Inside and under a hard drive, two of its assemblies need a blank field each for a code that the line adds. One sits on a flexible circuit that is glued to a flat steel bracket in the sealed, clean chamber, on a flat area of 14 x 5.3 mm between its edge and its chips. The other sits on the underside of the circuit board, 0.7 mm above the plane on which the drive stands. The surfaces get warm, nothing may peel or shed, and 4,000,000 pieces a year go on.

One size for both places saves a tool, and the flexible circuit sets it. The label is 8 x 5 mm, which fits the 5.3 mm strip with 0.3 to spare in all.

I die-cut it from white polyester film, which sheds no fibres as paper would and stands the warmth. The bracket keeps the circuit flat, so the label need not bend, and at 0.1 mm thick it still leaves 0.6 mm to the standing plane under the board.

The corners are rounded to 0.5 mm, because a sharp corner is where a label starts to lift.

CAD program (CadQuery, mm):

```python
"""Label."""

import cadquery as cq

SEAL_T = 0.1
LABEL_SIZE = (8, 5)

result = (
    cq.Workplane("XY")
    .box(*LABEL_SIZE, SEAL_T, centered=(True, True, False))
    .edges("|Z")
    .fillet(0.5)
)
```
